This part carries a pushing finger on the front of a small twin-rod air cylinder, in a soap cutter.

Zero is the centre of the cylinder's rod plate, on its front face. "Side" is measured towards the blade, "ahead" along the stroke.

- Rod plate: 53 mm wide, 20 mm high, M4 threads at side = ±21, height 0.
- Finger: a flat plate fixed against a face at side = 32, with two M4 screws 7.5 mm ahead, at heights 12.5 and 39.5. It pushes along side = 37, at height 20.
- Bed: 10.5 mm below zero. The blade's slide comes down overhead to height 70.5.
- A stop block begins 58.5 mm ahead and reaches to side = 30. The stroke is 40 mm, and the two must not touch.

The cylinder stalls at 241 N. Soap crumbs collect on the bed. Build 200 a year.

After the 40 mm stroke, 18.5 mm remains in front of the stop block. I make the shoe 15 mm thick, which leaves 3.5 mm clear and puts the finger's M4 threads in the middle of the edge. They are 13 mm deep.

It is milled from 6061-T6 bar, 59 mm wide and 59 mm high. The underside clears the bed by 1 mm. The top stands 10 mm above the upper finger screw and 21 mm under the lowered blade slide.

Only the finger needs the full height. The rod plate is 20 mm high, so for the first 35 mm of width the shoe is cut down to 27 mm, with an 8 mm radius in the corner. That keeps the moving mass down.

Two M4 screws sit in counterbores, with nothing standing out in front. At a stall the finger pries about the rod plate's top edge, which puts 241 x 10 / 10 = 241 N on the two screws, about 120 N each, little for M4. Its offset to the side only shifts the pressure along that edge, to 241 x 37 / (241 + 241) = 18.5 mm from the middle, still on the plate.

CAD program (FreeCAD, mm):

```python
"""Pusher shoe. Lies on the face that meets the rod plate: x is side + 27, y is height + 9.5, z is ahead.

Constants ending in _Y and _Z, SHOE_SCREWS and FINGER_SCREWS are places in the whole machine: its y is side + 102, its z is height + 25.5.
"""

import FreeCAD as App
import Part
from FreeCAD import Vector
import math

TAP_DRILL = {3: 2.5, 4: 3.3, 6: 5, 8: 6.8}
CLEARANCE = {3: 3.4, 4: 4.5, 6: 6.6, 8: 9}
COUNTERBORE = {4: (8, 4.5), 6: (11, 6.5)}  # diameter, depth
RUN_OUT = 3  # a blind hole is drilled this much deeper than it is tapped
EDGE = 0.5  # chamfer round the faces of milled plates
LEAD_IN = 0.3  # chamfer at the mouths of tapped and reamed holes

PUSHER_CYL_THICK = 21  # TDA 16 x 40
ROD_PLATE_HOLES = (-21, 21)
BED = 15  # the base's thickness, and so the height of the bed
SMALL_TAP = 13
PUSHER_Y = 102
PUSHER_Z = BED + PUSHER_CYL_THICK / 2
SHOE_Y, SHOE_Z = 75, BED + 1
SHOE_L, SHOE_H, SHOE_T = 59, 59, 15
SHOE_STEP_L, SHOE_STEP_H, SHOE_R = 35, 27, 8
SHOE_SCREWS = [PUSHER_Y + x for x in ROD_PLATE_HOLES]
FINGER_SCREWS = (38, 65)  # the machine's z
RIGHT = Vector(1, 0, 0)
ABOVE = Vector(0, 0, 1)


def tapped(d, point, way, depth):
    """A blind thread with its mouth at point, in a face that looks along way."""
    return [
        Part.makeCone(d / 2 + LEAD_IN, d / 2, LEAD_IN, point, -way),
        Part.makeCylinder(d / 2, depth, point, -way),
        Part.makeCylinder(TAP_DRILL[d] / 2, depth + RUN_OUT, point, -way),
    ]


def sunk(d, point, way, through):
    """A hole through a plate of thickness through, counterbored for a cap screw."""
    diameter, depth = COUNTERBORE[d]
    return [
        Part.makeCylinder(CLEARANCE[d] / 2, through + 1, point, -way),
        Part.makeCylinder(diameter / 2, depth, point, -way),
    ]


def rims(plate):
    """The edges round a plate's two faces."""
    faces = sorted(plate.Faces, key=lambda f: f.CenterOfMass.z)
    return faces[0].Edges + faces[-1].Edges


def shoe_outline():
    start = Vector(SHOE_STEP_L, SHOE_STEP_H + SHOE_R, 0)
    end = Vector(SHOE_STEP_L - SHOE_R, SHOE_STEP_H, 0)
    reach = SHOE_R * math.sqrt(0.5)
    middle = Vector(end.x + reach, start.y - reach, 0)
    sides = Part.makePolygon([
        end,
        Vector(0, SHOE_STEP_H, 0),
        Vector(0, 0, 0),
        Vector(SHOE_L, 0, 0),
        Vector(SHOE_L, SHOE_H, 0),
        Vector(SHOE_STEP_L, SHOE_H, 0),
        start,
    ])
    return Part.Face(Part.Wire(sides.Edges + [Part.Arc(start, middle, end).toShape()]))


SHOE_SUNK = [Vector(y - SHOE_Y, PUSHER_Z - SHOE_Z, SHOE_T) for y in SHOE_SCREWS]
SHOE_EDGE_M4 = [Vector(SHOE_L, z - SHOE_Z, SHOE_T / 2) for z in FINGER_SCREWS]

shoe = shoe_outline().extrude(Vector(0, 0, SHOE_T))
shoe = shoe.makeChamfer(EDGE, rims(shoe))
for point in SHOE_SUNK:
    for tool in sunk(4, point, ABOVE, SHOE_T):
        shoe = shoe.cut(tool)
for point in SHOE_EDGE_M4:
    for tool in tapped(4, point, RIGHT, SMALL_TAP):
        shoe = shoe.cut(tool)

result = shoe
Part.show(result)
```
